A sprung bracket carries a bicycle lamp by its water tank, and this piece joins the two. The datum is the centre of an oval flat, about 20 x 15 mm with its length fore and aft, pressed in the tank's 0.5 mm brass skin, which has two 2.1 mm rivet holes, 1 mm behind and 5.5 mm ahead of that centre; a 3 mm steel pin lies crosswise 6 mm behind the centre and 4.5 mm off the flat, and on it turn two link sides, 29.6 mm apart inside, whose ends sweep a radius of 3.2 mm. Jolts bring about 50 N up and back, the tank must stay watertight at the rivets, and 50,000 are called for yearly.

The tank is thin, so the load has to be spread before it reaches the skin. I make the lug from 1 mm C260 strip, blanked and bent, because brass solders readily to a brass tank.

A tongue 14 mm wide lies on the flat and is soldered all over. Its parallel part gives about 150 mm², so 50 N is 0.3 MPa on the solder on average. But the pin's load acts up to 10.5 mm from the middle of that area, and those 530 N mm add about 2 MPa at the tongue's front end, which soft solder still bears easily in a jolt. Two rivets, one near each end, hold it for soldering and guard against peeling; the solder seals their holes.

At the back the strip widens to 29 mm, bends away from the tank and curls 270 degrees round the pin as a 3.2 mm eye. The full width leaves 0.3 mm to each link side and keeps the lamp from rocking sideways. With the pin 4.5 mm off the flat, the links' ends turn with at least 1.3 mm to spare.

The model, in FreeCAD:

```python
"""Upper lug. The origin is the pin's centre, 6 mm behind the flat's centre; x runs forward along the flat, and z toward the tank, with the flat at z = LUG_DROP."""

import FreeCAD as App
import Part
from FreeCAD import Vector
import math

RIVET_HOLE = 2.1
S, BEND_R = 1, 0.8  # strip and its inside bend radius
EYE_D = 3.2
LUG_WIDTH, CURL_R = 29, EYE_D / 2 + S
LUG_DROP = 4.5
TONGUE_LENGTH = 16
TONGUE_WIDTH = 14
TONGUE_RIVETS = (5, 11.5)

KNEE = BEND_R + S  # outside radius of a bend
TONGUE_SIDE = [(KNEE - CURL_R, -LUG_WIDTH / 2), (2, -LUG_WIDTH / 2), (4, -TONGUE_WIDTH / 2), (TONGUE_LENGTH, -TONGUE_WIDTH / 2)]
TONGUE = TONGUE_SIDE + [(x, -y) for x, y in reversed(TONGUE_SIDE)]


def point(x, z):
    return Vector(x, -LUG_WIDTH / 2, z)


def line(a, b):
    return Part.LineSegment(point(*a), point(*b)).toShape()


def arc(a, b, c):
    return Part.Arc(point(*a), point(*b), point(*c)).toShape()


def bend(radius):
    """The middle of the bend under the flat, at the given radius."""
    d = radius * math.sqrt(0.5)
    return (KNEE - CURL_R - d, LUG_DROP - KNEE + d)


# The strip comes down from the tongue, curls round its pin and ends in a short straight
profile = Part.Wire([
    line((0, LUG_DROP), (KNEE - CURL_R, LUG_DROP)),
    arc((KNEE - CURL_R, LUG_DROP), bend(KNEE), (-CURL_R, LUG_DROP - KNEE)),
    line((-CURL_R, LUG_DROP - KNEE), (-CURL_R, 0)),
    arc((-CURL_R, 0), (CURL_R, 0), (0, CURL_R)),
    line((0, CURL_R), (-1.1 * S, CURL_R)),
    line((-1.1 * S, CURL_R), (-1.1 * S, EYE_D / 2)),
    line((-1.1 * S, EYE_D / 2), (0, EYE_D / 2)),
    arc((0, EYE_D / 2), (EYE_D / 2, 0), (-EYE_D / 2, 0)),
    line((-EYE_D / 2, 0), (-EYE_D / 2, LUG_DROP - KNEE)),
    arc((-EYE_D / 2, LUG_DROP - KNEE), bend(BEND_R), (KNEE - CURL_R, LUG_DROP - S)),
    line((KNEE - CURL_R, LUG_DROP - S), (0, LUG_DROP - S)),
    line((0, LUG_DROP - S), (0, LUG_DROP)),
])
strip = Part.Face(profile).extrude(Vector(0, LUG_WIDTH, 0))

outline = Part.makePolygon([Vector(x, y, LUG_DROP) for x, y in TONGUE + TONGUE[:1]])
tongue = Part.Face(outline).extrude(Vector(0, 0, -S))
for (x, y), radius in zip(TONGUE_SIDE[1:], (1.5, 2, 6)):
    corners = [
        e for e in tongue.Edges
        if abs(e.CenterOfMass.x - x) < 1e-4 and abs(abs(e.CenterOfMass.y) - abs(y)) < 1e-4
    ]
    tongue = tongue.makeFillet(radius, corners)
for x in TONGUE_RIVETS:
    tongue = tongue.cut(Part.makeCylinder(RIVET_HOLE / 2, 3 * S, Vector(x, 0, LUG_DROP - 2 * S)))

result = strip.fuse(tongue).removeSplitter()
Part.show(result)
```
